The fixed core of a drone's propeller motor joins stator and bearings to the arm. Heights are from the arm's flat seat.

- Seat: a 25 mm recess, 2.1 mm deep, with a 19 mm hole through it. Four M4 x 8 screws come up through the 3 mm floor on a 35 mm circle.
- Three motor leads pass through an 8 mm hole, 25.5 mm from the axis, midway between two screws.
- Stator: bore 27.04 mm, core from 6.5 to 21.5 mm. Its coils lie outside 21.5 mm radius and hang down to 4 mm.
- Two bearings, 22 mm outside and 6 mm wide, with a 10 mm spacer between them, from -2 to 20 mm.
- The rotor turns above 22.5 mm, and above 5.5 mm beyond 31 mm radius. Its 13 mm nose reaches down to the upper bearing.
- Loads: 65 N upwards from the rotor through the bearings, and 1.7 N m on the stator.
- Stator heat must reach the arm.
- 1,200 a year, in spray mist.

Stator, bearings and pilot must share one axis, so this is a turned piece. 6061-T6 conducts the heat down, and anodising protects it.

The bearing bore is 21.985 mm, a light press, and opens downwards. Pilot and bore are cut in one chucking. Thrust pulls the bearings up against a 1 mm lip of 19 mm bore. Sheared round 22 mm, the lip sees 65 / 69 = 1 MPa.

The stator is bonded on a 27 mm stem. 1.7 N m is 126 N at its surface, or about 0.1 MPa over the bond.

A 42 mm hub sets the core at 6.5 mm and passes just inside the coils. It also gives the M4 threads their depth, where the 3 mm flange alone would be too thin for the screws' 5 mm reach. The flange is 64 mm across and stays under the rotor.

The part in build123d (millimetres):

```python
"""Motor base. Flange, pilot and bearing tube. Both bearings go in from below, and thrust bears on the lip at the top."""

from build123d import *

LEAD_IN = 0.5
BASE_D, BASE_T, HUB_D, STACK_Z = 64, 3, 42, 6.5
PILOT_D = 25
PILOT_H = 2
PILOT_PLAY = 0.06
MOTOR_PCD = 35  # four M4
LEAD_R = 25.5
LEAD_HOLE = 8
BEARING_OD = 22
BEARING_W = 6
LIP_D = 19
BEARING_SEAT = BEARING_OD - 0.015
SPACER_L = 10
BEARING_TOP = -PILOT_H + 2 * BEARING_W + SPACER_L
STEM_D, STEM_TOP = 27, 21


def half_section(points):
    """The (radius, z) outline of a round piece, to be revolved about Z."""
    with BuildSketch(Plane.XZ) as outline:
        with BuildLine():
            Polyline(*points, close=True)
        make_face()
    return outline.sketch


pilot, seat = (PILOT_D - PILOT_PLAY) / 2, BEARING_SEAT / 2
with BuildPart() as base:
    revolve(half_section([(seat + LEAD_IN, -PILOT_H), (pilot - 0.3, -PILOT_H), (pilot, 0.3 - PILOT_H), (pilot, 0), (BASE_D / 2, 0), (BASE_D / 2, BASE_T), (HUB_D / 2, BASE_T), (HUB_D / 2, STACK_Z), (STEM_D / 2, STACK_Z),
                          (STEM_D / 2, STEM_TOP - LEAD_IN), (STEM_D / 2 - LEAD_IN, STEM_TOP), (LIP_D / 2, STEM_TOP), (LIP_D / 2, BEARING_TOP), (seat, BEARING_TOP), (seat, LEAD_IN - PILOT_H)]), Axis.Z)
    with Locations((LEAD_R, 0)):
        Hole(LEAD_HOLE / 2)
    with PolarLocations(MOTOR_PCD / 2, 4, 45):
        Hole(4 / 2)

result = base.part
```
